- Supports one coil spring of a vibratory screen in a corner of its base frame. One part must suit all four corners.
- Datum: the spring's axis.
- The frame's two upright webs have their inner faces 84 mm from the axis, with a 4 mm bend radius above. Their top flanges reach inward to 53 mm from the axis, and the plate bears up against the flanges' undersides.
- On top sits a plastic spring seat, 78 mm across, with a spigot of 44 mm diameter and 5 mm length underneath that must locate it.
- A tie rod hangs through the seat with free play. When the machine is hoisted, a rubber buffer of 60 mm diameter on the rod rises against the plate and lifts the base, about 75 N at each corner.
- Spring load: 375 N at rest, up to 0.8 kN with a full load at one end and the surge on run-up.
- Needed: 240 a year.

This is a flat corner shelf, laser cut from 6 mm S235 and welded under the two flanges. It is 125 mm square. Its outer edges lie 80 mm from the spring's axis, which keeps them 4 mm off the webs and clear of the bend radius.

The load hangs 53 mm inside each flange's edge. If one flange carried all of it, the plate would see 800 x 53 / (125 x 6² / 6) = 57 N/mm², well below the yield of 235.

The 44.4 mm hole takes the seat's spigot with 0.4 mm of play. The spigot is shorter than the plate is thick, so the rising buffer meets steel and not the seat. It bears on a ring 7.8 mm wide round the hole.

The free inner corner is rounded to 40 mm. At least 6 mm of plate remains round the seat. The outline is symmetrical about its diagonal, so the same plate fits every corner when turned.

The model, in FreeCAD:

```python
"""Spring plate."""

import FreeCAD as App
import Part
from FreeCAD import Vector

PLATE = 6
SPIGOT_PLAY = 0.2
SPRING_PLATE, SPRING_INSET, SPRING_PLATE_CORNER = 125, 80, 40
SEAT_SPIGOT_D = 44

back = SPRING_INSET - SPRING_PLATE
plate = Part.makeBox(SPRING_PLATE, SPRING_PLATE, PLATE, Vector(back, back, -PLATE))
corner = [e for e in plate.Edges if e.CenterOfMass.isEqual(Vector(back, back, -PLATE / 2), 1e-4)]
plate = plate.makeFillet(SPRING_PLATE_CORNER, corner)
hole = Part.makeCylinder((SEAT_SPIGOT_D + 2 * SPIGOT_PLAY) / 2, PLATE + 2, Vector(0, 0, -PLATE - 1))

result = plate.cut(hole)
Part.show(result)
```
